This internal gear takes torque from the last planets of a conveyor drum motor to the drum's end housing. Datum: the planets' mid-plane, positive towards the housing.

- Planets: three pairs, acetal, 15 teeth, module 1.25, 25°, full tooth thickness, axes at 20.625 mm radius. Teeth lie 0.5 to 8.5 mm either side of the datum. Ratio 15:48, backlash 0.2 mm.
- The ring slides on over a Ø56 plate.
- Housing: six radial ribs, 2.4 mm thick at their tops (+39.75 mm), thickening 0.065 mm per mm. The skirt they join narrows from Ø71.9 at +35.75 to Ø71 at +49.5 mm, where a plug ends the room.
- The housing is pressed in blind, up to 5° out of line.
- Shell: Ø77 seat, stepping to Ø76 at −1.75 mm. A fixed housing stands at −9.25 mm.
- Torque: 4.2 N·m continuous, 9.4 N·m jammed, reversible, 175 rpm.
- Warm mineral oil, 20,000 hours.
- 10,000 yearly.

The planets and the ribs lie 31 mm apart, so gear and coupling are one 56 mm sleeve. Moulding forms its 48 internal teeth and six slots together. PA6 suits the oil and runs well against acetal.

The toothed length is 16 mm, for both rows of planets. The tooth tips lie on Ø58.25 and pass the plate with 1.1 mm to spare. Beyond the teeth the bore opens to Ø63.75, wider than their roots, so the core can draw.

A Ø76.8 flange round the middle of the teeth centres the ring in the shell's seat. The shell's step stops it 0.25 mm away, which keeps the slots on the ribs. 

The slots are 8.5 mm deep with 0.2 mm beside each rib. A jam gives 9.4 / 0.0337 / 6 = 46 N a rib, 3 MPa over 5.25 × 2.8 mm. Their mouths flare to 9.1 mm, so ribs 5° out still enter and turn the ring into line.

The model, in build123d:

```python
"""Output ring. z = 0 is the toothed end, 8 mm short of the planets' mid-plane, and z runs towards the end housing; the flange lies in the shell's seat, and the slots at the other end take the end housing's ribs."""

from math import acos, cos, degrees, pi, radians, tan
from build123d import *

WIDTH = 412
SHELL_SEAT = 77
HOUSING_L = 26
RIBS, RIB_T, RIB_TOP = 6, 2.4, 22
SEAT_L = 24
COLLAR = 2
SHIM = 0.5
RING_2 = (1.25, 48, 0, 0.16)
FACE, PRESSURE_ANGLE = 8, 25  # each of the second stage's pins carries two planets
THRUST, FLOAT = 0.5, 0.25  # how far the planets' hubs stand proud of their teeth at each end, and the play along the axis
PLANET_2_L = FACE + 2 * THRUST
RING_2_D = 71
RING_2_SLOT = 8.5
RING_2_FLARE = 3
RING_2_FLANGE = 3
RING_PLAY = 0.2
POST_H = 2 * (PLANET_2_L + FLOAT)
FACE_Y = WIDTH / 2
GEAR_SHAFT_Y = -FACE_Y + HOUSING_L + SHIM
PLATE_Y = GEAR_SHAFT_Y + COLLAR + SEAT_L
RING_2_Y = PLATE_Y + POST_H / 2  # the middle of its teeth and flange
RING_2_L = FACE + RING_2_Y + FACE_Y - RIB_TOP - FLOAT + RING_2_SLOT


def section(*points):
    """Half section to revolve about z, from (radius, z) corners; a third number is the corner's radius."""
    with BuildSketch(Plane.XZ) as half:
        Polygon(*[p[:2] for p in points], align=None)
        for r, z, corner in (p for p in points if len(p) == 3):
            fillet(half.vertices().sort_by_distance((r, z))[0], corner)
    return half.sketch


def teeth(wheel, inner=False):
    """Involute outline with a tooth on +x; for an inner wheel, the outline of its hole."""
    module, count, shift, thin = wheel
    alpha, pitch = radians(PRESSURE_ANGLE), module * (count / 2 + shift)
    base = module * count / 2 * cos(alpha)
    low, high = pitch - module * (0.7 if inner else 1), pitch + module
    root, tip = (low, high + module / 4) if inner else (low - module / 4, high)

    def flank(r, side):
        roll = acos(base / max(r, base))
        half = (pi / 2 + 2 * shift * tan(alpha) + (thin if inner else -thin)) / count + tan(alpha) - alpha - tan(roll) + roll
        return Vector(r, 0).rotate(Axis.Z, side * degrees(half))

    with BuildSketch() as outline:
        with BuildLine():
            for k in range(count):
                turn = lambda p, more=0: p.rotate(Axis.Z, 360 * (k + more) / count)
                for side in (-1, 1):
                    Spline([turn(flank(low + (high - low) * i / 6, side)) for i in range(7)])
                ThreePointArc(turn(flank(high, -1)), turn(Vector(tip, 0)), turn(flank(high, 1)))
                ThreePointArc(turn(flank(low, 1)), turn(Vector(root, 0), 0.5), turn(flank(low, -1), 1))
        make_face()
    return outline.sketch


r, flange, bore, draft = RING_2_D / 2, (SHELL_SEAT - RING_PLAY) / 2, RING_2[0] * (RING_2[1] / 2 + 1.5), 0.45
low, high = FACE - RING_2_FLANGE / 2, FACE + RING_2_FLANGE / 2
with BuildPart() as ring:
    revolve(section((0, 0), (r - 0.1, 0), (r, low, 0.8), (flange, low), (flange, high), (r, high, 0.8), (r - draft, RING_2_L),
                    (bore + draft, RING_2_L), (bore, 2 * FACE), (0, 2 * FACE)), Axis.Z)
    extrude(teeth(RING_2, inner=True), 2 * FACE, mode=Mode.SUBTRACT)
    split(bisect_by=Plane.YZ.offset(flange - 0.6), keep=Keep.BOTTOM)  # a flat for the gate
    with BuildSketch(Plane.YZ.offset(bore - 2)):
        half = RIB_T / 2 + RING_PLAY  # the flared mouths turn the ring onto the ribs as the housing is pressed home
        side = [(half, RING_2_L - RING_2_SLOT), (half + 0.17, RING_2_L - RING_2_FLARE), (half + 0.17 + RING_2_FLARE, RING_2_L)]
        Polygon(*side, *[(-y, z) for y, z in side[::-1]], align=None)
    notch = extrude(amount=8, mode=Mode.PRIVATE)
    with PolarLocations(0, RIBS):
        add(notch, mode=Mode.SUBTRACT)

result = ring.part
```
